Sensor wires with coiled slack lie on the outer face of an exoskeleton's left shank link, and this cover protects them. Measured from the knee axis down the shank, and outward from the knee drive's mounting face, the link is 44 mm wide with its face at -1 mm and ends at 320 mm; a collar stands up to 3 mm over its last 32 mm, and a 22 mm wide bar with its face at 0 slides out below. Four 2.9 mm tapping screws come through the link at 124 and 278 mm, 17.2 mm either side of its middle. The shank swings back 110° round a fixed drum of 56 mm radius, whose neck runs up the thigh with its rear wall 36 mm behind the centre line, from 2 to 34 mm outward. With the bar pushed fully in, the ankle axis lies 360 mm from the knee. The ankle block round it stands 12 mm above that axis, from 37 mm behind it to 21 mm in front, and reaches 9.5 mm outward; it tips with the foot, 25° toes down and 15° toes up. The coil needs room up to 18 mm outward, the load is only knocks, and 100 covers are needed a year.

Swinging past the drum shapes the upper end. It is cut to a radius of 57 mm round the knee axis, so 1 mm of gap remains at every angle.

The rear edge is drawn in more than the front. At 110° its upper corner passes about 40 mm from the thigh's centre line and clears the neck by 4 mm. With the front's width it would come to about 34 mm and hit.

I sinter it from PA12: a curved shell with bosses inside, too few for a mould. The walls are 2 mm and the top stands at 23 mm, so the roof's inside lies at 21 mm, clear of the coil. The floor is open over the link but laps its edges by 1 mm, and it is relieved over the collar, the bar and the wires beside it.

Four bosses of 8 mm diameter reach from the link's face to the roof, so the screws pull against solid columns and their heads stay on the inner side. The top edges are chamfered by 4 mm.

The ankle block sets the lower end, at 338 mm. On the shortest shank, with the toes 25° down, the cover's rear corner clears the block by 1.8 mm. A cover 5 mm longer would meet it at about 17°, and at 25° it would be 2.7 mm inside it.

The part in FreeCAD (millimetres):

```python
"""Left shank cover."""

import math

import FreeCAD as App
import Part
from FreeCAD import Vector

DRUM_R = 56
LINK_OUT = -1
LINK_W = 44
BAR_W = 22
COLLAR_L = 32
COLLAR_T = 4
SHANK_COVER_OUT, SHANK_COVER_END = 23, 338  # the end clears the ankle block on the shortest shank, toes down
UP = Vector(0, 0, 1)


def outline(points):
    """The face inside these corners (x, y, size). A size rounds its corner."""
    corners = []
    for k, point in enumerate(points):
        at, size = Vector(point[0], point[1], 0), point[2] if len(point) > 2 else 0
        if not size:
            corners.append((at, at, at))
            continue
        last, following = points[k - 1], points[(k + 1) % len(points)]
        before = (at - Vector(last[0], last[1], 0)).normalize()
        after = (Vector(following[0], following[1], 0) - at).normalize()
        turn = before.getAngle(after)
        back = size * math.tan(turn / 2)
        middle = at + (after - before).normalize() * (size / math.cos(turn / 2) - size)
        corners.append((at - before * back, middle, at + after * back))
    edges = []
    for k, (start, middle, end) in enumerate(corners):
        if (end - start).Length > 1e-6:
            edges.append(Part.Arc(start, middle, end).toShape())
        edges.append(Part.LineSegment(end, corners[(k + 1) % len(corners)][0]).toShape())
    return Part.Face(Part.Wire(edges))


def about(half, middle=0):
    return middle - half, middle + half


def block(x, y, start, end):
    """A box between two heights."""
    return Part.makeBox(x[1] - x[0], y[1] - y[0], end - start, Vector(x[0], y[0], start))


SHANK_LINK_END = 320
SHANK_COVER_SCREWS = [(x, y) for x in (124, 278) for y in about(17.2)]
COVER_GAP_R = DRUM_R + 1


def make_right_shank_cover():
    wall = 2

    def plan(inset):
        end = SHANK_COVER_END - inset
        return outline([(30, 29 - inset), (125, 39 - inset, 600), (255, 34 - inset, 700), (end, 19 - inset, 7 - inset), (end, inset - 19, 7 - inset),
                        (265, inset - 31, 600), (140, inset - 32, 700), (30, inset - 22)])

    def make_body(inset, edge):
        bottom, top = LINK_OUT + inset, SHANK_COVER_OUT - inset
        body = plan(inset).translated(Vector(0, 0, bottom)).extrude(UP * (top - bottom))
        rim = [e for e in body.Edges if e.CenterOfMass.z > top - 0.01 and e.CenterOfMass.x > 31]
        body = body.makeChamfer(edge, rim)
        height = 3 * SHANK_COVER_OUT
        return body.cut(Part.makeCylinder(COVER_GAP_R + inset, height, Vector(0, 0, -height / 2)))

    cover = make_body(0, 4).cut(make_body(wall, 2.8))
    for opening in (
        block((COVER_GAP_R + wall + 1, SHANK_LINK_END - COLLAR_L), about(LINK_W / 2 - 1), LINK_OUT, LINK_OUT + wall),
        block((SHANK_LINK_END - COLLAR_L - 0.5, SHANK_LINK_END + 0.5), about(LINK_W), LINK_OUT, LINK_OUT + COLLAR_T + 0.4),  # over the collar
        block((SHANK_LINK_END, SHANK_COVER_END), about(BAR_W / 2 + 1), LINK_OUT, LINK_OUT + wall),  # over the bar
        block((SHANK_LINK_END, SHANK_COVER_END), (-LINK_W, 0), LINK_OUT, LINK_OUT + COLLAR_T + 0.4),  # clears the sole wires on a short shank
    ):
        cover = cover.cut(opening)

    places = [Vector(x, y, LINK_OUT) for x, y in SHANK_COVER_SCREWS]
    cover = cover.multiFuse([Part.makeCylinder(4, SHANK_COVER_OUT - LINK_OUT - 1, at) for at in places]).removeSplitter()
    for at in places:
        cover = cover.cut(Part.makeCylinder(1.15, 12, at))
    return cover.removeSplitter()


part = make_right_shank_cover()

result = part.mirror(Vector(0, 0, 0), Vector(0, 1, 0))
Part.show(result)
```
